This is the last driving gear of a robot's elbow, with its shaft. Heights are along the shaft, from the forearm's mid-plane.

- It drives a gear of 76 teeth, module 0.7, 20 degrees, profile shift -0.3, at 31.5 mm between axes. The gear's teeth lie from 15.7 to 18.7 mm.
- Upper bearing 8 x 16 x 4 mm, from 10.8 to 14.8. Lower bearing 5 x 11 x 4 mm, from -16.5 to -12.5. Both are slid on by hand and bonded.
- A bevel wheel with a 6 mm bore, flattened 2.6 mm from the axis, drives it between -12.5 and about -4.
- The shaft enters from above, through bearings and wheel already in place.
- A cover begins at 19.
- Torque 0.86 N m rated, 1.08 at peak, in both directions.
- The gears run in grease. 40 a year.

The centre distance leaves 14 teeth. Unshifted, so few would be undercut at the root; a shift of +0.3 avoids that and matches the gear's -0.3.

Teeth and shaft are one piece. The root circle is 8.5 mm, so a separate pinion on a 6 mm shaft would have only 1.2 mm of wall. It is turned from 16MnCr5 bar and hobbed, then case-hardened, since the teeth carry 0.86 N m / 4.9 mm = 176 N on a 3 mm face. Both journals are ground afterwards.

The diameters step down from 8 to 6 to 5 mm, so the shaft drops through the upper bearing, the bevel wheel and the lower bearing in turn. The journals are 0.02 mm under size for the bonding compound. The flat ends at -3.7 mm and leaves the shaft round above the wheel.

The teeth begin at the upper bearing. There the first 0.3 mm is turned down to 10 mm diameter, so that it rests on the inner ring and clears the outer one. They end at 18.7 mm, 0.3 mm under the cover.

The part in CadQuery (millimetres):

```python
"""Elbow pinion. Case-hardened, and cut on its shaft, which runs in an upper and a lower bearing and carries the bevel wheel on a flat."""

import math
import cadquery as cq

BEARINGS = {"6804": (20, 32, 7), "6803": (17, 26, 5), "6802": (15, 24, 5), "6801": (12, 21, 5), "6703": (17, 23, 4), "688": (8, 16, 4), "MR106": (6, 10, 3), "MR115": (5, 11, 4), "683": (3, 7, 3)}
LEAD_IN, TIGHT = 0.3, 0.02
BONDED_JOURNALS = {number: (BEARINGS[number][0] - TIGHT) / 2 for number in ("688", "MR106", "MR115")}  # f7, on the elbow's pinions
ELBOW_FLEX = (3, 6.5)
CHEEK_Z = (21, 27.5)
ELBOW_MODULE = 0.7
ELBOW_PINION_TEETH = 14
ELBOW_SHIFT = 0.3
PINION_SHAFT = dict(shaft=(6, 23, 2.6))
ELBOW_GEAR_Z = (15.7, 18.7)
TUNNEL_Z = (-12.5, 9.2)
CHASSIS_Z = (ELBOW_FLEX[0] + 0.5 - CHEEK_Z[0], 14.8)  # underside and top of the bearings' housing; the upper bearing is flush with the top
MOTORS_AT = (1, -0.7)


def polar(radius, angle, centre=(0, 0)):
    return centre[0] + radius * math.cos(math.radians(angle)), centre[1] + radius * math.sin(math.radians(angle))


PINION_FOOT, PINION_FLAT_END = TUNNEL_Z[0] - BEARINGS["MR115"][2], MOTORS_AT[1] - 3


def gear(plane, module, teeth, shift=0, backlash=0.05):
    """Involute teeth of 20 degrees, one of them on +u."""
    pitch, pressure = module * teeth / 2, math.radians(20)
    base, root, tip = pitch * math.cos(pressure), pitch + module * (shift - 1.25), pitch + module * (shift + 1)
    involute = lambda angle: math.tan(angle) - angle
    thick = module * (math.pi / 2 + 2 * shift * math.tan(pressure)) - backlash
    half = lambda r: math.degrees(thick / (2 * pitch) + involute(pressure) - involute(math.acos(min(base / r, 1))))
    radii, step = (root, (max(root, base) + tip) / 2, tip), 360 / teeth
    profile = plane
    for k in range(teeth):
        rise, fall = [polar(r, k * step - half(r)) for r in radii], [polar(r, k * step + half(r)) for r in radii[::-1]]
        profile = profile.lineTo(*rise[0]) if k else profile.moveTo(*rise[0])
        profile = (
            profile.threePointArc(rise[1], rise[2])
            .threePointArc(polar(tip, k * step), fall[0])
            .threePointArc(fall[1], fall[2])
        )
    return profile.close()


(bore, _, width), deck, (shank, _, flat), floor = BEARINGS["688"], CHASSIS_Z[1], PINION_SHAFT["shaft"], TUNNEL_Z[0]
neck, foot = BONDED_JOURNALS["688"], BONDED_JOURNALS["MR115"]

top = cq.Workplane("XY", origin=(0, 0, deck))
teeth = gear(top, ELBOW_MODULE, ELBOW_PINION_TEETH, ELBOW_SHIFT).extrude(ELBOW_GEAR_Z[1] - deck)
relief = cq.Workplane("XY", origin=(0, 0, deck)).circle(bore).circle(bore / 2 + 1).extrude(0.3)  # clear of the outer ring

shaft = (
    cq.Workplane("XZ")
    .polyline([
        (0, PINION_FOOT),
        (foot - LEAD_IN, PINION_FOOT),
        (foot, PINION_FOOT + LEAD_IN),
        (foot, floor),
        (shank / 2, floor + shank / 2 - foot),
        (shank / 2, deck - width),
        (neck - LEAD_IN, deck - width),
        (neck, deck - width + LEAD_IN),
        (neck, deck),
        (0, deck),
    ])
    .close()
    .revolve(360, (0, 0, 0), (0, 1, 0))
)

flat_cut = (
    cq.Workplane("XY")
    .box(shank - flat, 2 * shank, PINION_FLAT_END - floor, centered=(False, True, False))
    .translate((flat, 0, floor))
)

pinion = teeth.cut(relief).union(shaft).cut(flat_cut)

result = pinion
```
